On a dispensing robot's table, a ring light barrier finds the needle's tip after each change, and it needs a housing against knocks and adhesive drips that can be wiped with solvent. The barrier is 52 mm square and 27.5 high and stands within 1 mm of the centre of a shelf that offers 79.5 x 112 mm; from the shelf's face its beams cross at z = 24.5, M3 screws come up through the shelf at y = ±44, and a 4 mm lead leaves toward +y at x = 20, z = 10. The needle comes down on the centre line with 12.7 mm of bare tube below a hub up to 10 mm across, so nothing may stand higher than 37 mm; 300 a year.

With the tip in the beams, the needle's hub starts at 24.5 + 12.7 = 37.2 mm. I make the box 34 high, which leaves about 3 mm for the tip to pass below the beams. The needle hole is 16 mm, wide enough for the hub as well.

At 300 a year a mould is hard to justify, so the housing is milled from solid 6061 and powder coated. It measures 75 x 104 outside. The cavity is 69 x 78 and 28 deep, which clears the barrier's top by 0.5 mm, and its 6.5 mm corners suit a 12 mm cutter. The side walls are 3 mm. The end walls are 13 mm thick, because the M3 threads from below run 9 mm up into them. A 7 mm hole through one of them passes the lead. A shallow recess, 46 across and 3 deep, surrounds the needle hole. If its floor ran level into the hole, adhesive or solvent caught there could run down onto the barrier, so a rim 20 across and 3 high is left standing round the hole; the top stays at 34, and the 13 mm groove outside the rim still takes the 12 mm cutter.

The model, in CadQuery:

```python
"""Calibrator housing."""

import cadquery as cq

PITCH = {3: 0.5, 4: 0.7, 5: 0.8, 6: 1, 8: 1.25, 10: 1.5}
TAP_DRILL = {3: 2.5, 4: 3.3, 5: 4.2, 6: 5, 8: 6.8, 10: 8.5}

CALIBRATOR = (75, 104, 34)
WELL_D = 46
NEEDLE_HOLE = 16
RIM_D = 20  # round the needle hole; it keeps what the well catches off the barrier
CALIBRATOR_SCREWS = [(0, 44), (0, -44)]


def tap(body, points, size, depth):
    """A blind thread; the drill goes three pitches further."""
    thread = cq.Workplane("XY").pushPoints(points).circle(size / 2).extrude(depth)
    drill = cq.Workplane("XY").pushPoints(points).circle(TAP_DRILL[size] / 2).extrude(depth + 3 * PITCH[size])
    return body.cut(thread).cut(drill)


def make_calibrator_housing():
    width, length, height = CALIBRATOR
    housing = cq.Workplane("XY").box(width, length, height, centered=(True, True, False)).edges("|Z").fillet(2)
    cavity = (
        cq.Workplane("XY")
        .box(width - 6, length - 26, height - 6, centered=(True, True, False))
        .edges("|Z")
        .fillet(6.5)
    )
    top = cq.Workplane("XY", origin=(0, 0, height))
    well = top.circle(WELL_D / 2).circle(RIM_D / 2).extrude(-3)
    needle_hole = top.circle(NEEDLE_HOLE / 2).extrude(-6)
    housing = housing.cut(cavity).cut(well).cut(needle_hole)
    housing = tap(housing, CALIBRATOR_SCREWS, 3, 9)
    lead = cq.Workplane("XZ", origin=(20, length / 2, 10)).circle(7 / 2).extrude(13)  # for the lead
    return housing.cut(lead)


result = make_calibrator_housing()
```
